On a rotary filling machine, each paper cone stands in a two-part die, and this is the half that stays fixed to the dial. Take the cone's axis as origin, x outward and z up from the dial's top. Two 6 mm dowels stand at (13, -6) and (13, 29), and an M5 thread lies at (13, 11). The dial's rim is 30 mm out.

Cones are 98 or 109 mm long, 5.5 mm across at the tip and 12.5 mm at the mouth; the long one's tip hangs about 72 mm below the dial's top. The other half swings away toward -x to let the cone fall. Shut, it stops against this half at x 2.5, between y -14 and -11; its nose runs outward past this half from y -18 on, with a 3.5 mm fillet in the corner. A closing spring, 8 mm across, lies along x at y 41, z 12 and ends at x 11. Yearly need: 320.

Paper must slide out of the die without catching, and 320 pieces a year don't pay for a mould here. I mill the block from acetal, which is slippery and light on the turning dial.

It is 24 mm high. The bore grows from 10.1 to 11.6 mm over 22 mm, a slope of 0.068. The cones have 0.064 and 0.071, so one bore seats both. A flare above it leads the tip in. The inner face stands 2.5 mm back from the axis, so the bore wraps only about 120° of the cone and lets it go sideways. The same face stops the other half, and ends at y -14, 0.5 mm short of the fillet at its nose.

Both dowel holes are 6.02 mm, and the M5 head is sunk. A 9 mm pocket, 8.5 mm deep, keeps the spring in place.

The model, in build123d:

```python
"""Die block."""

from build123d import *

X, Y, Z = Vector(1, 0, 0), Vector(0, 1, 0), Vector(0, 0, 1)
CUT = Mode.SUBTRACT


def both(size):
    return (-size, size)


def at(x=0, y=0, z=0, up=Z, along=None):
    """A place whose own z points up and whose own x points along."""
    return Location(Plane((x, y, z), x_dir=along if along is not None else Y if abs(up.X) > 0.9 else X, z_dir=up))


CLEAR = {3: 3.4, 4: 4.5, 5: 5.5, 6: 6.6, 8: 9}
COUNTERBORE = {3: 6.5, 4: 8, 5: 10, 6: 11, 8: 15}
DIE_H = 24
DIE_BORE = (10.1, 11.6)  # a 109 mm cone, 5.5 to 12.5 across, stands 13 proud
DIE_DOWELS = [(13, -6), (13, 29)]
DIE_SCREW = (13, 11)
DIE_SPRING_X = both(11)
DIE_SPRING_Y = 41
DIE_RELIEF = 2.5  # each half stands back from the axis, so that the open die lets the rim through


def outline(points, plane=Plane.XY):
    """A sketch through corners (x, y) or (x, y, radius)."""
    with BuildSketch(plane) as sketch:
        Polygon(*[p[:2] for p in points], align=None)
        for x, y, radius in (p for p in points if len(p) == 3):
            fillet(sketch.vertices().sort_by_distance((x, y, 0))[0], radius)
    return sketch.sketch


def slab(points, thickness, plane=Plane.XY, mode=Mode.ADD):
    extrude(outline(points, plane), thickness, dir=plane.z_dir, mode=mode)


def turned(points, mode=Mode.ADD):
    """A profile (radius, z) revolved about z."""
    revolve(outline(points, Plane.XZ), Axis.Z, mode=mode)


def on(points, z):
    return [(x, y, z) for x, y in points]


def rods(starts, d, length, way=Z, mode=Mode.ADD):
    with Locations(*[at(*start, way) for start in starts]):
        Cylinder(d / 2, length, align=(Align.CENTER, Align.CENTER, Align.MIN), mode=mode)


def drill(mouths, d, depth, way=-Z):
    rods(mouths, d, depth, way, CUT)


def counterbore(mouths, size, depth, way=-Z):
    drill(mouths, CLEAR[size], depth, way)
    drill(mouths, COUNTERBORE[size], size + 0.5, way)


DIE_SEAT = [(DIE_BORE[0] / 2, 0), (DIE_BORE[1] / 2, DIE_H - 2), (DIE_BORE[1] / 2 + 1.5, DIE_H)]

with BuildPart() as part:
    slab([(DIE_RELIEF, -14), (22, -14, 3), (22, 48, 8), (DIE_RELIEF, 48)], DIE_H)
    turned([(0, 0), *DIE_SEAT, (0, DIE_H)], CUT)
    drill(on(DIE_DOWELS, DIE_H), 6.02, DIE_H)
    counterbore([(*DIE_SCREW, DIE_H)], 5, DIE_H)
    drill([(DIE_SPRING_X[1], DIE_SPRING_Y, DIE_H / 2)], 9, 9, -X)

result = part.part
```
